- Keeps the solder joints under a toy drone's circuit board away from a soft lithium pouch cell.
- Datum: centre of the cell bay, on the board's flat underside; x to the rear.
- Bay walls leave a clear area of x -12.0 to 12.3 and y ±9.4 mm.
- The cell's flat top lies 2.0 mm below the board, from x -10.8 to 9.1 and y ±8. Its edges beyond that are rounded.
- The battery connector's two pin joints lie at x 9.6, y ±1.
- A foam pad, 2.5 mm thick when free, is stuck to the part and needs 1.8 mm of the gap.
- 4.2 V at most; dry rooms; the cell slides past daily.
- 200,000 needed each year.

The voltage is low, so what matters is a skin that a solder point can't pierce when the cell is pushed up. PET film 0.2 mm thick, its adhesive included, should do that, and leaves exactly the 1.8 mm that the pad needs.

I make it 23 x 17 mm. That covers the whole flat top of the cell and both pin joints, and leaves at least 0.5 mm at each end and 0.9 at each side, so it can be placed by hand without riding up on the bay's walls.

Self-adhesive film is blanked on a steel-rule die. The corners have a 1 mm radius, as a sharp corner is where a stuck film starts to peel.

CAD program (FreeCAD, mm):

```python
"""Insulating sheet. z = 0 is its face toward the cell, FILM_T below the brief's datum; its top sticks to the board."""

import FreeCAD as App
import Part
from FreeCAD import Vector

FILM_T = 0.2
FILM = (23, 17)

sheet = Part.makeBox(FILM[0], FILM[1], FILM_T, Vector(-FILM[0] / 2, -FILM[1] / 2, 0))
corners = [e for e in sheet.Edges if e.BoundBox.ZLength > FILM_T / 2]
sheet = sheet.makeFillet(1, corners)

result = sheet
Part.show(result)
```
